Two small servo motors lie across the forearm of an industrial arm, each passing through a window in a side wall. Each drives a belt outside that wall. One mount design must serve both.

From the motor's axis, with u toward the wrist and v toward the forearm's middle:

- Wall threads: M3 at (−29, 10), (−29, −10) and (31, 5) mm.
- Motor: 38 mm square flange, 30 mm pilot standing 2 mm high, four M3 threads on 45 mm at 45°.
- Shaft: 11 mm long from the flange. It must carry an 8 mm wide pulley, which may overhang its end by 0.5 mm and must stand 1.5 mm clear of the mount.
- Belt tension: ±1.5 mm along u.
- The other motor's body begins at v = 33 mm.
- Belt force about 60 N at peak. 2,400 a year.

The short shaft decides the thickness: 11 + 0.5 − 8 − 1.5 leaves 2 mm. That is also the height of the motor's pilot, which therefore ends flush. A 2 mm plate of DC01 is enough for 60 N, and laser cutting and zinc plating finish it.

The outline is a plain rectangle of 73 × 41 mm with 3 mm corners. It is just long enough to reach the wall screws on both sides of the window, and 1.5 mm wider than the motor on each side, so it stays 12.5 mm clear of the other motor.

A 30.3 mm hole locates the pilot, with four 3.4 mm holes for the motor's screws. The three wall holes are slots along u that give ±1.5 mm of tensioning. Two screws behind the motor and one ahead keep the plate from tipping under the belt's pull.

The part in build123d (millimetres):

```python
"""Wrist motor plate. From the motor's axis, x is u and y is -v; z = 0 lies on the wall, and z runs out toward the pulley."""

import math
from collections import namedtuple
from build123d import *

def polar(r, angle, centre=(0, 0)):
    return centre[0] + r * math.cos(math.radians(angle)), centre[1] + r * math.sin(math.radians(angle))


def ring(pcd, count, start=0, centre=(0, 0)):
    return [polar(pcd / 2, start + 360 * k / count, centre) for k in range(count)]


CLEAR = {2: 2.4, 3: 3.4, 4: 4.5, 5: 5.5, 6: 6.6}
SMALL_SHAFT = 8
Servo = namedtuple("Servo", "frame length pilot pcd screw shaft shaft_length power encoder")
SERVO_38 = Servo(38, 122, 30, 45, 3, SMALL_SHAFT, 11, (6, -92), (-6, -92))  # short shaft, and sockets on the tail, outside the far wall
MOTOR_PLATE = 2
SLOT_PLAY = 1.5
PLATE_SCREWS = [(-29, 10), (-29, -10), (31, 5)]  # (u, v) from the motor's axis
CUT = Mode.SUBTRACT
CENTRE = (0, 0)


def cut_holes(points, d):
    with Locations(points):
        Circle(d / 2, mode=CUT)


def cut_slots(points, d, angle=0):
    with Locations(points):
        SlotCenterToCenter(2 * SLOT_PLAY, d, angle, mode=CUT)


def cut_motor_holes(servo, centre=CENTRE):
    cut_holes([centre], servo.pilot + 0.3)
    cut_holes(ring(servo.pcd, 4, 45, centre), CLEAR[servo.screw])


with BuildPart() as piece:
    with BuildSketch():
        with Locations((1, 0)):
            RectangleRounded(73, SERVO_38.frame + 3, 3)
        cut_motor_holes(SERVO_38)
        cut_slots([(x, -z) for x, z in PLATE_SCREWS], CLEAR[3])
    extrude(amount=MOTOR_PLATE)

result = piece.part
```
